A toothed belt runs along the left side of a robot's forearm to bend its wrist. It needs a cover that keeps fingers and water out. Datum: wrist axis on the casting's seat, x to the rear.

- Seat outline: a band round a 40 mm radius at (0, 0) and 5.5 mm radii at (236, ±37.5).
- M3 threads at (-35.5, 0), (22, ±35.5), (123, ±37), (234, ±37.5).
- Pulleys at x = 0 and 180 mm, the second moving 2 mm each way. With the belt they reach 20 mm from their axes and 10.6 mm above the seat.
- The cover must stand 1 mm off the seat, over a foam seal.
- The forearm folds into the upper arm: at most 15 mm above the seat over the belt, and 7.5 mm elsewhere.
- Moulds open in two halves; 600 a year.

Only the belt needs height, so the cover is a shallow tray with a raised oval over the pulleys. The tray is 5.5 mm high and the oval 12.5 mm; with the seal they stand 6.5 and 13.5 mm above the seat.

Walls are 2.2 mm. Inside, the oval's roof clears the highest pulley by about 0.7 mm. That is tight, so flatness there has to be checked on the first mouldings. The oval tapers from a 30 to a 24 mm radius, which releases it from the mould and still leaves over 3 mm beside the belt.

Where the oval rises from the tray the outside has a 1.2 mm radius and the inside 3.4 mm, so the wall stays even round the bend and doesn't sink or crack there.

Glass-filled PBT keeps a 281 mm part stiff between seven screws. Their notches open outward and upward, so no slides are needed, and 2.5 mm ears hold brass sleeves that take the clamping force.

CAD program (FreeCAD, mm):

```python
"""Forearm belt cover. Its foot is at z = 0, which lies 1 mm above the casting's seat."""

import math
import FreeCAD as App
import Part
from FreeCAD import Vector

SIDES = (1, -1)  # the two sides of the cover's centre line, in y
DRAFT = math.tan(math.radians(1.5))
SLIP = 0.04
SEAM = 1
COVER_WALL = 2.2
COVER_EAR = 2.5
HEAD_ROOM = 3.3
COVER_ROOT = 1.2  # the radius at the foot of a cover's raised part; behind it, it is one wall larger
SLEEVE = (3.9, 5.2)  # bore and outside of the brass sleeve round each cover screw, whose play takes up the moulding's scatter
FORE_SEAT = 40
FORE_SIDE = 46.5
FORE_BULGE = 53.5
FORE_HEIGHT = FORE_SIDE - FORE_SEAT - SEAM
# foot, top, height, edge
FORE_COVER = ([(0, 0, 40), (236, -37.5, 5.5), (236, 37.5, 5.5)], [(0, 0, 38.5), (236, -36.5, 5), (236, 36.5, 5)], FORE_HEIGHT, 3.5)
FORE_SCREWS = [(-35.5, 0),
               *[(x, s * y) for x, y in ((22, 35.5), (123, 37), (234, 37.5)) for s in SIDES]]
BULGE = ([(0, 0, 30), (184, 0, 30)], [(0, 0, 24), (184, 0, 24)], FORE_BULGE - FORE_SEAT - SEAM, 3.5)


def hull(circles, z=0.0, inset=0.0):
    """The outline that a band takes round circles (u, v, radius), given anticlockwise."""
    ways, edges = [], []
    for (u, v, r), (u2, v2, r2) in zip(circles, circles[1:] + circles[:1]):
        ways.append(math.atan2(v2 - v, u2 - u) - math.acos((r - r2) / math.hypot(u2 - u, v2 - v)))

    def on(k, way):
        u, v, r = circles[k % len(circles)]
        return Vector(u + (r - inset) * math.cos(way), v + (r - inset) * math.sin(way), z)

    for k, way in enumerate(ways):
        middle = ways[k - 1] + (way - ways[k - 1]) % math.tau / 2
        edges += [Part.Arc(on(k, ways[k - 1]), on(k, middle), on(k, way)).toShape(),
                  Part.LineSegment(on(k, way), on(k + 1, way)).toShape()]
    return Part.Wire(edges)


def tapered(circles, start, end):
    """An outline drawn from start to end, narrowing by the draft."""
    return Part.makeLoft([hull(circles, start), hull(circles, end, abs(end - start) * DRAFT)], True, True)


def flat_at(body, z):
    return [f for f in body.Faces if f.BoundBox.ZMin > z - 0.1 and f.BoundBox.ZMax < z + 0.1][0]


def crown(foot, top, height, edge, wall=0.0, below=0.0):
    """A cover's outside, from its foot to its rounded top; with a wall, the room inside it."""
    a, b = foot[0], top[0]
    lean = (math.hypot(a[0] - b[0], a[1] - b[1]) + a[2] - b[2]) / height

    def level(z):
        circles = [tuple(p + (q - p) * z / height for p, q in zip(a, b)) for a, b in zip(foot, top)]
        return hull(circles, z, wall * math.hypot(1, lean))

    body = Part.makeLoft([level(-below), level(height - wall)], True, True)
    return body.makeFillet(edge - wall, flat_at(body, height - wall).Edges)


def rod(d, z0, z1, x=0, y=0):
    return Part.makeCylinder(d / 2, z1 - z0, Vector(x, y, z0))


def notch(spot, r):
    """Two circles that lead from a screw out over the nearest edge of its cover."""
    centre = Vector(*spot, 0)
    edge = hull(FORE_COVER[0]).distToShape(Part.Vertex(centre))[1][0][0]
    far = centre + (edge - centre).normalize() * 14
    return [(*spot, r), (far.x, far.y, r)]


def bulge_foot(body, z):
    """The edges in which a bulge leaves the flat at this height."""
    return min(flat_at(body, z).Wires, key=lambda w: w.Length).Edges


def cover_outside():
    """What the mould's cavity forms: the crown, with a notch for each screw head."""
    outside = crown(*FORE_COVER).fuse(crown(*BULGE, below=-1))
    outside = outside.makeFillet(COVER_ROOT, bulge_foot(outside, FORE_HEIGHT))
    return outside.cut([tapered(notch(spot, HEAD_ROOM + FORE_HEIGHT * DRAFT), FORE_HEIGHT + COVER_EAR, COVER_EAR) for spot in FORE_SCREWS])


def cover_room():
    """What the mould's core forms: the room, which goes round the notches, and the holes for the sleeves."""
    room = crown(*FORE_COVER, wall=COVER_WALL, below=1).fuse(crown(*BULGE, wall=COVER_WALL, below=-1))
    room = room.makeFillet(COVER_ROOT + COVER_WALL, bulge_foot(room, FORE_HEIGHT - COVER_WALL))
    room = room.cut([tapered(notch(spot, HEAD_ROOM + COVER_WALL + FORE_HEIGHT * DRAFT), FORE_HEIGHT + COVER_EAR, -2) for spot in FORE_SCREWS])
    return room.fuse([rod(SLEEVE[1] - SLIP, -1, COVER_EAR, *spot) for spot in FORE_SCREWS])


result = cover_outside().cut(cover_room())
Part.show(result)
```
